- One sheet of a 45 mm stator stack for an eight-pole motor; 1,080,000 sheets a year.
- Outside: an aluminium frame bored to 156 mm grips the stack by a shrink fit. A 4 mm pin stands 2 mm into that bore at the top.
- Inside: a rotor 95.6 mm across, with 0.7 mm of air. The gap field is 0.95 T, at up to 3000 rpm.
- Winding: twelve coils, one to a tooth, each 97 turns of 0.9 mm wire, laid by a needle 2.2 mm wide. Copper fills at most 40% of a slot, measured inside its 0.25 mm paper liner.
- End insulators: four pegs, 2.84 mm at the root, at radius 73.5 and ±30° from the horizontal, with the pin at the top, and opposite.
- The sheets are welded together along the outside.

Four pole pairs at 3000 rpm make 200 Hz, so the core is built of 0.5 mm M400-50A sheet. A million sheets a year belong in a progressive die.

The outside is 156.25 mm, 0.25 tight in the frame, and the bore is 97. Two coil sides bring 2 × 97 × 0.636 = 123 mm² of copper into a slot of about 320 mm² inside its liner, a 39% fill. That leaves teeth 14 mm wide, which carry about 1.4 T, and 7.2 mm of yoke behind each slot at about 1.6 T, near the steel's knee. The slot mouth is 3 mm, so the needle passes with 0.4 on each side.

Peg holes, weld notches and the 4.3 mm keyway all sit behind teeth, where the yoke is wider than behind the slots.

The model, in CadQuery:

```python
"""Lamination."""

from math import cos, radians, sin
import cadquery as cq

STATOR_R = 78
TEETH = 12
SHEET_T = 0.5
STATOR_TIGHT = 0.125
KEYWAY_W = 4.3
KEYWAY_DEEP = 2.5
BORE_R, TOOTH_W, SHOE_AT, SLOT_FLOOR, SLOT_MOUTH, SHOE_T, SLOT_R = 48.5, 14, 51.5, 68.5, 3, 1.5, 0.5
PEG_R, PEG_D, WELD_NOTCH_D = 73.5, 3, 3
SLOT_ANGLE = 180 / TEETH


def polar(r, angle):
    return r * cos(radians(angle)), r * sin(radians(angle))


def turned(points, angle):
    """Corners (x, y) turned about the origin."""
    c, s = polar(1, angle)
    return [(x * c - y * s, x * s + y * c) for x, y in points]


def circle_of(r, count, start=0):
    return [polar(r, start + 360 * k / count) for k in range(count)]


PEGS, WELD_NOTCHES = circle_of(PEG_R, 2, 30) + circle_of(PEG_R, 2, -30), circle_of(STATOR_R + 0.5, 2, 60) + circle_of(STATOR_R + 0.5, 2, -60)
SHOE_TIP = (BORE_R + SHOE_T, SLOT_MOUTH / 2)
SHOE_ROOT, SLOT_CORNER = [(s, -t) for s, t in turned([(SHOE_AT, TOOTH_W / 2), (SLOT_FLOOR, TOOTH_W / 2)], -SLOT_ANGLE)]
SLOT_PEAK = (SLOT_FLOOR / cos(radians(SLOT_ANGLE)), 0)


def both_sides(half):
    return half + [(s, -t) for s, t in half[::-1] if t]


def slot_corners():
    return both_sides([(BORE_R - 1, SLOT_MOUTH / 2), SHOE_TIP, SHOE_ROOT, SLOT_CORNER, SLOT_PEAK])


slot = (
    cq.Workplane("XY")
    .polyline(slot_corners())
    .close()
    .extrude(SHEET_T)
    .edges("|Z")
    .filter(lambda e: abs(e.Center().x - SHOE_TIP[0]) < 0.01)
    .fillet(0.3)
    .edges("|Z")
    .filter(lambda e: e.Center().x > SHOE_AT)
    .fillet(SLOT_R)
)

weld_notches = cq.Workplane("XY").pushPoints(WELD_NOTCHES).circle(WELD_NOTCH_D / 2).extrude(SHEET_T)

keyway = (
    cq.Workplane("XY")
    .box(KEYWAY_W, 2 * KEYWAY_DEEP, SHEET_T, centered=(True, True, False))
    .edges("|Z")
    .fillet(0.4)
    .translate((0, STATOR_R, 0))
)

sheet = (
    cq.Workplane("XY")
    .circle(STATOR_R + STATOR_TIGHT)
    .circle(BORE_R)
    .pushPoints(PEGS)
    .circle(PEG_D / 2)
    .extrude(SHEET_T)
    .cut(weld_notches)
    .cut(keyway)
)
for k in range(TEETH):
    sheet = sheet.cut(slot.rotate((0, 0, 0), (0, 0, 1), SLOT_ANGLE + 360 * k / TEETH))

result = sheet
```
